The battery of a floor robot rattles unless something takes up the play in its pocket. One pad design should serve all three places, so 180,000 a year.

The pack weighs 0.4 kg and is a bar 133 mm long. Its section is 37 × 37 mm with corners rounded to 9 mm. Datum: the centre of the pack.

- Two pads go on top, 35 mm either side of the datum. The pocket's ceiling is 20.5 mm above it, so the gap is 2.0 mm.
- One goes on the end face. The wall there is 68.5 to 68.8 mm from the datum, a gap of 2.0 to 2.3 mm. Its lower edge is 12.5 mm below the datum.

The pack is pushed in from below and must come out again for replacement. Worst load: the robot lying upside down or on edge, with the pack's full 4 N on the pads. It may get warm while charging.

Moulding tolerances move the gap by a few tenths, so I want a soft pad clearly thicker than 2.3 mm. Foam of 3 mm is squeezed by a quarter to a third in all three places and holds the pack without a hard stop.

The size is 20 × 30 mm with 2 mm corners. On the end face the pad stands upright, and its lowest 2.5 mm hang below the wall. The rest bears: 4 N / (20 × 27.5 = 550 mm²) is about 7.3 kPa. On top, the pack's flat is only 19 mm wide, so the pad's long side overhangs the rounded edges. Two pads still give 2 × 20 × 19 = 760 mm², about 5 kPa, which soft foam carries. The overhang is the price of one common part.

The pads are die cut from sheet and bonded to the pack, not to the pocket. They go in with it and come out with it.

CAD program (CadQuery, mm):

```python
"""Battery pad. The origin is the middle of the face that is bonded to the pack, not the pack's centre; z points away from the pack."""

import cadquery as cq

MOUTH_GASKET_T = 3

cushion = (
    cq.Workplane("XY")
    .rect(20, 30)
    .extrude(MOUTH_GASKET_T)
    .edges("|Z")
    .fillet(2)
)

result = cushion
```
